- Straightens the middle joint of a robot finger, which a cord bends from 0 to 90°.
- With the finger straight it must beat 6 N mm of finger weight. It must stay below 22 N mm, so that this joint bends before the knuckle.
- Datum: the joint's pin axis, at mid-width. It sits on a 5.5 mm sleeve between ears 7.9 mm apart; the links' end faces stand 4 mm from the axis.
- Seat in the moving link: a hole 1.2 mm wide and 3.5 mm deep, 3.3 mm to one side and 3.3 mm behind the axis.
- Seat in the fixed link: the wall of a 10 mm bore, centred 0.3 mm behind the axis.
- About 5° is lost in play.
- Indoors, dry. 80 a year.

The target lies between 6 and 22 N mm, so I aim near the middle. Nine turns of 0.75 mm spring steel wire on a 6.8 mm mean diameter give 0.29 N mm a degree. Wound by 55° at assembly, less 5° of play, that is 0.29 × 50 = 15 N mm. Wire of 0.85 mm in eight turns, at 0.55 N mm a degree, would give 27.5 and spoil the order.

At 90° the moment is 0.29 × 140 = 41 N mm, and the wire bears about 1070 MPa, well below what hard-drawn spring wire takes.

The coil is 7.55 mm across and 7.8 mm long, so it clears the end faces and the ears. Its two straight legs are 7 mm long and point opposite ways with the finger straight; each reaches 3 mm into its link. It is coiled from wire, with no tool of its own. The model shows it fitted, with the finger straight and the 55° already wound in. Coiled to that shape it would give no moment there, and the finger would sag. So it is coiled with 55° less: 8.85 turns on a 6.9 mm mean diameter, with the legs 125° apart when free.

The model, in build123d:

```python
"""Return spring, as fitted with the finger straight: already wound by 55 degrees. Free, it has 8.85 turns and its legs stand 125 degrees apart."""

from collections import namedtuple
from build123d import *

Coil = namedtuple("Coil", "wire radius pitch turns")
LIGHT_COIL, STIFF_COIL, LEG_LENGTH = Coil(0.75, 3.4, 0.78, 9), Coil(0.85, 3.35, 0.87, 8), 7  # stress-relieved music wire, 0.29 and 0.55 N mm a degree
SPRINGS = {
    "Knuckle spring": (STIFF_COIL, 60),  # 30 N mm, against 17 N mm of the middle finger's weight
    "Return spring": (LIGHT_COIL, 55),  # 15 N mm at a finger's middle joint, against 6 N mm of weight
    "Tip spring": (STIFF_COIL, 80),  # 41 N mm at each end joint and at the thumb's middle joint
    "Swivel spring": (LIGHT_COIL, 60),  # 16 N mm
}
SWIVEL_REST = 41


def winding(name):
    """Degrees from leg to leg. The swivel stands bent when it is open."""
    return 360 * SPRINGS[name][0].turns + SWIVEL_REST * (name == "Swivel spring")


def spring_path(name):
    """A torsion spring on its open hinge: the fixed link's leg, the coils, the moving link's leg."""
    coil = SPRINGS[name][0]
    height = coil.pitch * winding(name) / 360
    with BuildLine() as wire:
        coils = Helix(coil.pitch, height, coil.radius, center=(0, 0, -height / 2))
        for end, out in ((0, -1), (1, 1)):
            tangent = coils % end
            Line(coils @ end, coils @ end + Vector(tangent.X, tangent.Y, 0).normalized() * (out * LEG_LENGTH))
    return Wire(wire.edges()).moved(Rot(90, 0, 0) * Rot(0, 0, -90))


name = "Return spring"

path = spring_path(name)
with BuildPart() as spring:
    with BuildSketch(Plane(path @ 0, z_dir=path % 0)):
        Circle(SPRINGS[name][0].wire / 2)
    sweep(path=path, is_frenet=True)

result = spring.part
```
